Each button pusher ships with two of these, one fitted and one spare, so 400,000 a year are needed. The tip touches the button.

Measured from the roof of the arm's socket, on the tip's axis, with z up and x towards the socket's mouth:

- Sliding dovetail socket: 4.42 mm wide down to z -0.5, narrowing to 3.22 at z -1.2; round closed end; mouth at x 4; arm's underside at z -1.6.
- Spring pip in the roof at x 2, 0.35 mm high and 1 mm long, to hold the tip against falling out.
- At the arm's lowest point the mounting surface lies at z -10.3. The tip must press buttons sunk 3 mm below it.
- Push: 10 N, or 18 N in a jam, not always centred on the button.
- The customer changes it by hand, without tools.

A button 3 mm below the surface lies 13.3 mm under the socket's roof. At 14.5 mm the tip reaches it with 1.2 mm left to push.

The foot is 6.3 mm across and 2.2 mm thick, to spread the push, with a 1 mm radius so that it doesn't mark the button. The stem is 3 mm. An 18 N push at the edge of the foot's flat, 2.15 mm off the axis, bends it with 39 N mm. That gives 14.6 MPa, and 17 MPa with the direct load, which ABS bears.

The head is a 4.3 mm dovetail, 0.06 mm clear on each side. It is round at its leading end and straight behind, stopping at x 3.5 so that it sits inside the arm. A V-groove across its top takes the pip.

ABS is moulded in a plain two-plate mould: the shape has no undercut that needs a slide.

The part in build123d (millimetres):

```python
"""Long tip."""

from build123d import *

PLAY = 0.1
TAIL_W, TAIL_NECK, TAIL_LAND, TAIL_SLOPE, TAIL_H, TAIL_END = 4.3, 3.1, 0.5, 0.7, 1.8, 3.5
DETENT_X, DETENT_W, DETENT_H = 2, 1, 0.35  # groove across the head, for the pip in the socket's roof
STEM_D, FOOT_D, FOOT_H, FOOT_R = 3, 6.3, 2.2, 1
TIP_LENGTH = {"long": 14.5, "medium": 11.3, "short": 8.7}  # the fitted one is a long tip in black


def dovetail_side(grow=0, top=0):
    wide, narrow = TAIL_W / 2 + grow, TAIL_NECK / 2 + grow
    return [(wide, top), (wide, -TAIL_LAND), (narrow, -TAIL_LAND - TAIL_SLOPE), (narrow, -TAIL_H)]


def dovetail_section(grow=0, top=0):
    side = dovetail_side(grow, top)
    with BuildSketch() as section:
        Polygon(*[(-y, z) for y, z in side], *side[::-1], align=None)
    return section.sketch


def dovetail(length, grow=0):
    """Head of a tip, hanging from z = 0: round where it leads, and running on along +x."""
    with BuildPart() as head:
        with BuildSketch(Plane.YZ):
            Polygon((0, 0), (0, -TAIL_H), *dovetail_side(grow)[::-1], align=None)
        revolve(axis=Axis.Z, revolution_arc=180)
        extrude(Plane.YZ * dovetail_section(grow), amount=length, dir=(1, 0, 0))
    return head.part


def detent(width):
    with BuildPart() as wedge:
        with BuildSketch(Plane.XZ):
            Polygon((DETENT_X - DETENT_W / 2, 0), (DETENT_X, -DETENT_H), (DETENT_X + DETENT_W / 2, 0), align=None)
        extrude(amount=width / 2, both=True)
    return wedge.part


def tip_head():
    with BuildPart() as head:
        add(dovetail(TAIL_END))
        add(detent(TAIL_W), mode=Mode.SUBTRACT)
    return head.part


length = TIP_LENGTH["long"]

with BuildPart() as tip:
    with BuildSketch(Plane.XZ) as half:
        Polygon((0, -TAIL_H + PLAY), (0, -length), (FOOT_D / 2, -length), (FOOT_D / 2, FOOT_H - length),
                (STEM_D / 2, FOOT_H - length + PLAY / 2), (STEM_D / 2, -TAIL_H + PLAY), align=None)
        fillet(half.vertices().sort_by_distance((FOOT_D / 2, -length, 0))[0], FOOT_R)
    revolve(axis=Axis.Z)
    add(tip_head())

result = tip.part
```
